A robotic mower trims a little grass every day with three small blades that swing freely under a spinning disc. Design one of them.

- Each hangs on a shoulder 6 mm across and 1.2 mm long, 82 mm from the disc's axis, between the disc and a screw head 9.6 mm across.
- It must turn all the way round on the shoulder, so that it gives way to stones and roots.
- The cut should be at least 190 mm wide. At the blades' height the guard's wall stands 116 mm from the axis.
- 3,000 rpm, in either direction.
- It has to cut cleanly with a motor of under 100 W, and stay sharp for weeks in wet, sandy grass.
- If it strikes something, it should carry as little energy as possible.
- Owners replace it as a set: 90,000 a year with the mowers, spares on top.

Sharpness and low mass decide this one; strength hardly matters. I stamp it from 0.61 mm strip of 420 stainless, which hardens well enough to hold an edge and resists wet grass. Hardening comes after blanking, and grinding last.

It is 35 x 18 mm, with the hole 9 mm from one end. The tip reaches 82 + 26 = 108 mm from the axis, so the cut is 216 wide. When the blade swings, a corner reaches further, to 82 + 27.4 = 109.4 mm with the hole's play, and 6.6 mm stay free to the guard.

Both long edges are ground at 18 degrees, because the disc turns either way. Each direction uses its own edge, and the blade lasts about twice as long.

The blade weighs about 2.5 g. At 3,000 rpm it pulls outward with 0.0025 x 0.091 x 314² = 22 N, which puts some 4 MPa on the metal beside the hole. The hole is 6.3 mm, loose on the 6 mm shoulder, and the thickness leaves 0.59 mm in the 1.2 mm gap, so grit and sap don't stop it swinging.

The part in CadQuery (millimetres):

```python
"""Blade."""

import math
import cadquery as cq

BLADE_L = 35
BLADE_W = 18
BLADE_T = 0.61
BLADE_EYE = 9
BLADE_HOLE = 6.3
BLADE_BEVEL = 18


def tan(degrees):
    return math.tan(math.radians(degrees))


def make_blade():
    blade = (
        cq.Workplane("XY")
        .center(BLADE_L / 2 - BLADE_EYE, 0)
        .rect(BLADE_L, BLADE_W)
        .extrude(BLADE_T)
        .edges("|Z")
        .fillet(1)
        .faces(">Z")
        .workplane(origin=(0, 0, 0))
        .hole(BLADE_HOLE)
    )
    for side in (-1, 1):
        edge = side * BLADE_W / 2
        bevel = (
            cq.Workplane("YZ")
            .polyline([(edge, 0), (edge, 2), (edge - side * 2 / tan(BLADE_BEVEL), 2)])
            .close()
            .extrude(BLADE_L, both=True)
        )
        blade = blade.cut(bevel)
    return blade


result = make_blade()
```
